Inside a towed body's upright fin, two of these parts, at a third and two thirds of its height, keep the 1.21 mm steel skin in shape and steady it on a round spar. The skin's outside is a streamlined section 670 mm long and 89 mm thick; from the leading edge, on the centreline, the 50.8 mm spar stands at 217 mm, and water must run the full height of the fin through slots already set in its foot and tip: 70 × 36 mm at 65, 100 × 40 at 385 and 100 × 18 at 495. A crossing wave presses on the whole fin with 3.4 kN, which the skin, welded to foot and tip, carries down itself; the skin is slid on last, leaving no access inside, and four parts are needed a year.

Since the skin goes on last, this rib can only be welded to the spar. I cut it by laser from 3.04 mm 316 with an outline 0.15 mm inside the skin, so that the skin slides over it and then bears on it under load. The spar hole is 51.1 mm, 0.3 mm over the tube.

The rib stops 636 mm from the leading edge. Beyond that the section is too thin to hold a useful strip of metal.

The three slots repeat those of foot and tip, so the water has a straight way of about 7,600 mm² through the fin. They are the rib's weak places: beside the aft end of the last one only about 6.6 mm of sheet remains. The skin carries the wave's load, so the rib only has to hold the flanks in shape. Pressed with 3,400 / (3 × 670) = 1.7 N/mm over its 82 mm length, with its ends held, that strip would bear about 43 MPa, well below the steel's yield.

The part in CadQuery (millimetres):

```python
"""Fin rib."""

import math
import cadquery as cq

FOIL_T = 1.21
SHEET_T = 3.04
FOIL_ARCS, FOIL_TAIL_R, FOIL_EASE = ((0.024, 52), (0.165, 29), (1, 11)), 6, 2  # radii in chords, turns in degrees
FOIL_SEAM = 0.3  # between the sheets at the trailing edge, where they are welded
FIN_X = -1838
FIN_CHORD = 670
FIN_FLOODS = ((65, 70, 36), (385, 100, 40), (495, 100, 18))
POST_X = -2055
FIN_SPAR_D = 50.8


def polar(radius, angle):
    return cq.Vector(radius * math.cos(math.radians(angle)), radius * math.sin(math.radians(angle)))


def solve(rising, low, high):
    """Where a rising function passes zero."""
    if not rising(low) <= 0 <= rising(high):
        raise ValueError(f"no zero between {low} and {high}")
    for _ in range(40):
        middle = (low + high) / 2
        low, high = (low, middle) if rising(middle) > 0 else (middle, high)
    return low


def trace(steps, depth=0):
    """The line that runs at a depth under the foil's face: middle and end of each arc, end of each straight."""
    heading, runs = 270, []
    point = polar(depth, heading + 90)
    for size, turn in steps:
        if turn:
            radius = size - depth
            centre = point + polar(radius, heading + 90)
            runs.append([centre + polar(radius, heading - 90 + part * turn) for part in (0.5, 1)])
        else:
            runs.append([point + polar(size, heading)])
        point, heading = runs[-1][-1], heading + turn
    return runs


def half_foil(chord):
    """One flank of the streamlined section, from the leading edge at the origin."""
    def flank(turn):
        steps = [step for share, angle in FOIL_ARCS for step in ((share * chord, angle), (FOIL_EASE, 0))] + [(FOIL_TAIL_R * chord, turn)]
        end = trace(steps)[-1][-1]
        heading = 270 + sum(angle for _, angle in steps)
        return steps + [((chord - end.x) / math.cos(math.radians(heading)), 0)]

    return flank(solve(lambda turn: trace(flank(turn))[-1][-1].y + FOIL_T + FOIL_SEAM / 2, 1, 6))


def foil_plate(chord, depth, thickness):
    """A plate that fills the foil at a depth, cut off square ahead of the trailing edge."""
    *runs, (tip,) = trace(half_foil(chord), depth)
    tail_x = chord - 25 * depth
    last = runs[-1][-1]
    tail = last + (tip - last) * ((tail_x - last.x) / (tip.x - last.x))

    half = cq.Workplane("XY").moveTo(depth, 0)
    for *middle, end in runs:
        if middle:
            half = half.threePointArc(middle[0].toTuple()[:2], end.toTuple()[:2])
        else:
            half = half.lineTo(end.x, end.y)
    half = half.lineTo(tail.x, tail.y).lineTo(tail_x, 0).close().extrude(thickness)
    return half.mirror("XZ", union=True)


POST_AT = FIN_X - POST_X
chord = FIN_CHORD
depth = FOIL_T + 0.15
thickness = SHEET_T
spar_at = POST_AT
spar_hole = FIN_SPAR_D + 0.3
slots = FIN_FLOODS

result = foil_plate(chord, depth, thickness)
result = result.cut(cq.Workplane("XY").center(spar_at, 0).circle(spar_hole / 2).extrude(thickness))
for x, *size in slots:
    result = result.cut(cq.Workplane("XY").center(x, 0).slot2D(*size).extrude(thickness))
```
